- Closes a sealed aluminium electronics box on a crawler that works under up to 3 m of oily water.
- Datum: middle of the box's top face, which is 136 x 80 with 4 mm corners.
- Opening: 114 x 58.
- A 2 mm O-ring lies in the box's rim just outside the opening and must be squeezed evenly.
- Six M4 threads in the rim, at x 0 and ±64, y ±36.
- Taken off on site to change fuses.
- 40 a year.

Three metres of water press with 0.03 MPa. Over a 58 mm span, a 4 mm plate held only at its edges sees about 0.61 x 0.03 x 58² / 4² = 4 MPa and sinks by about a hundredth of a millimetre. Strength would allow a thinner lid. I keep 4 mm for stiffness between the screws, which stand up to 72 mm apart, where the O-ring pushes back.

The groove is already in the box, so the lid can stay a flat plate, laser-cut from 6061 with six 4.5 mm holes and painted. It is the same alloy as the box, so the two don't corrode each other.

The outline follows the box's edge, with the same 4 mm corners, and leaves no lip to catch a hose. With no features on either face, it can go on any way round that matches the holes.

The model, in OpenSCAD:

```openscad
// Box lid.

$fn = 96;

M4_CLEAR = 4.5;
BOX = [136, 80];
BOX_R = 4;
LID_T = 4;
LID_HOLES = [for (i = [-1, 0, 1], j = [-1, 1]) [i * (BOX[0] / 2 - BOX_R), j * (BOX[1] / 2 - BOX_R)]];

// Round holes through the sketch.
module holes(places, d) {
    for (p = places)
        translate(p) circle(d = d);
}

module box_outline() {
    offset(r = BOX_R)
        square([BOX[0] - 2 * BOX_R, BOX[1] - 2 * BOX_R], center = true);
}

linear_extrude(height = LID_T)
    difference() {
        box_outline();
        holes(LID_HOLES, M4_CLEAR);
    }
```
